Inside each forearm of a serving robot a steel tube does the carrying, and two thin ABS half shells only give the shape. I need a piece that holds the shells in place round the tube, midway along the forearm. One an arm, 120 a year.

Datum: the tube's axis, which is level here. The tube is 20 mm in diameter, and its paint, about 0.06 mm thick, brings it to 20.12 mm before this part is fitted. Both its ends already have steel pieces welded on, standing out beyond its diameter, when this part is fitted. The shells part on the upright plane through the axis. At this point their inside is close to an ellipse: about 30 mm to each side, 21 mm above the axis and 33 mm below. It narrows slightly towards the wrist.

Two 3 mm leads run along the tube, one on each side, 19 mm from its axis. The load is the shells' own weight and the grip of a hand, indoors.

The welded ends rule out a closed ring, so this is a bulkhead with a slot open to one side, pushed on across the tube. The slot is 20.6 mm wide, which leaves 0.24 mm a side over the painted tube, for the push fit and the glue. A slot of 20.2 mm would suit the bare tube, but over the paint it leaves 0.04 mm a side, less than a printed slot varies, so the part might not go on and would have no sure glue line.

The outline follows the shells' inside with 0.2 mm for glue, taper included. That shape costs nothing extra in a PETG print. It is 10 mm thick, to give both shells a bonding face across their seam and to stand square on the tube. It prints lying flat, without supports, at a quarter infill, as it carries so little.

One lead passes through the open slot beside the tube. The other has an 8 mm hole, 19 mm from the axis on the closed side, with 4.7 mm of material between it and the slot.

The part in build123d (millimetres):

```python
"""Lower rib, built where it stands in the arm: the tube's axis runs along y at x = 0 and z = 957.5, the rib's middle is at y = -185, z is up and the wrist lies toward -y."""

import functools
import math
from bisect import bisect
from itertools import accumulate, pairwise
from build123d import *

BOND = 0.2
ARM_ROWS = [(24, 1216, -38, 1232, 31, 2), (21, 1148, -59, 1170, 38, 2), (-2, 1075, -81, 1103, 39, 2), (-26, 1010, -98, 1042, 37, 2),
            (-45, 962, -110, 1005, 36, 2), (-76, 928, -123, 989, 36, 2), (-127, 918, -143, 982, 35, 2), (-195, 923, -195, 981, 32, 2),
            (-262, 933, -262, 987, 30, 2.2), (-320, 936, -320, 988, 38, 2.5), (-372, 942, -372, 988, 39, 2.6),
            (-406, 951, -406, 981, 28, 2.3), (-419, 962, -419, 972, 9, 2)]
THIN_WALL = 2.5
CORE_D = 20
SLOT_PLAY = 0.6  # over the bare tube: 0.12 for its paint, and 0.24 a side for the push fit and the glue
CORE_Z = 957.5
RIB_Y = -185
RIB_T = 10
LEAD_X = 19


class Skin:
    """A smooth surface through rows: a natural cubic spline runs down each column."""

    def __init__(self, rows, outline):
        self.rows, self.outline = rows, outline
        self.run = [0, *accumulate(math.dist(a[:4], b[:4]) for a, b in pairwise(rows))]
        step = [b - a for a, b in pairwise(self.run)]
        self.bends = [[0.0] * len(rows[0]) for _ in rows]
        for _ in range(40):
            for k in range(1, len(rows) - 1):
                before, after = step[k - 1], step[k]
                self.bends[k] = [(6 * ((c - b) / after - (b - a) / before) - before * p - after * q) / (2 * (before + after))
                                 for a, b, c, p, q in zip(*rows[k - 1:k + 2], self.bends[k - 1], self.bends[k + 1])]

    def row(self, s):
        k = min(max(bisect(self.run, s) - 1, 0), len(self.rows) - 2)
        step = self.run[k + 1] - self.run[k]
        t = (s - self.run[k]) / step
        return [(1 - t) * a + t * b + step ** 2 / 6 * (((1 - t) ** 3 - 1 + t) * p + (t ** 3 - t) * q)
                for a, b, p, q in zip(self.rows[k], self.rows[k + 1], self.bends[k], self.bends[k + 1])]

    def station(self, z):
        """How far along an upright skin the height z lies."""
        low, high = 0, self.run[-1]
        for _ in range(40):
            middle = (low + high) / 2
            low, high = (middle, high) if self.row(middle)[0] < z else (low, middle)
        return low

    def point(self, s, angle):
        *sizes, fullness = self.row(s)
        c, n = math.cos(math.radians(angle)), math.sin(math.radians(angle))
        reach = (abs(c) ** fullness + abs(n) ** fullness) ** (-1 / fullness)
        return self.outline(*sizes, reach * c, reach * n)

    def normal(self, s, angle):
        around = self.point(s, angle + 0.1) - self.point(s, angle - 0.1)
        return around.cross(self.point(s + 0.1, angle) - self.point(s - 0.1, angle)).normalized()

    def seat(self, z, angle, out=0.0):
        """The tangent plane at a height and an angle from +x, out from the surface; its x lies level."""
        s = self.station(z)
        normal = self.normal(s, angle)
        return Plane(self.point(s, angle) + normal * out, Vector(0, 0, 1).cross(normal), normal)

    @functools.cache
    def solid(self, out=0.0, low=None, high=None, sections=30, points=36, seam=70):
        """The body inside the surface that lies out from this one; low and high are heights."""
        first, last = 0 if low is None else self.station(low), self.run[-1] if high is None else self.station(high)
        angles = [seam + 360 * k / points for k in range(points)]
        rings = []
        for k in range(sections):
            s = first + (last - first) * k / (sections - 1)
            ring = [self.point(s, a) + self.normal(s, a) * out for a in angles]
            if k in (0, sections - 1):
                middle, facing = sum(ring, Vector()) / points, (self.point(s, 0) - self.point(s, 180)).cross(self.point(s, 90) - self.point(s, 270))
                ring = [p.project_to_plane(Plane(middle, z_dir=facing)) for p in ring]
            rings.append(Wire(Edge.make_spline(ring, periodic=True, parameters=list(range(points + 1)))))
        return Solid.make_loft(rings)


def limb(y0, z0, y1, z1, half, u, v):
    return Vector(half * v, (y0 + y1 + (y0 - y1) * u) / 2, (z0 + z1 + (z0 - z1) * u) / 2)


ARM = Skin(ARM_ROWS, limb)


def arm_form(out):
    return ARM.solid(out, None, None, 56, 20, 135)


def facing(at, along):
    """A place whose z points along a direction."""
    return Plane(at, z_dir=along).location


def rib(plane):
    """A bulkhead that slides sideways onto the core and carries both shells; one lead passes its slot, and one its hole."""
    with BuildPart() as bulkhead:
        with BuildSketch(plane):
            Rectangle(110, 110)
            with Locations((30, 0)):
                SlotCenterToCenter(60, CORE_D + SLOT_PLAY, mode=Mode.SUBTRACT)
            with Locations((-LEAD_X, 0)):
                Circle(4, mode=Mode.SUBTRACT)
        extrude(amount=RIB_T / 2, both=True)
        add(arm_form(-THIN_WALL - BOND), mode=Mode.INTERSECT)
    return bulkhead.part


@functools.cache
def make_lower_rib():
    return rib(Plane((0, RIB_Y, CORE_Z), (1, 0, 0), (0, -1, 0)))


result = make_lower_rib()
```
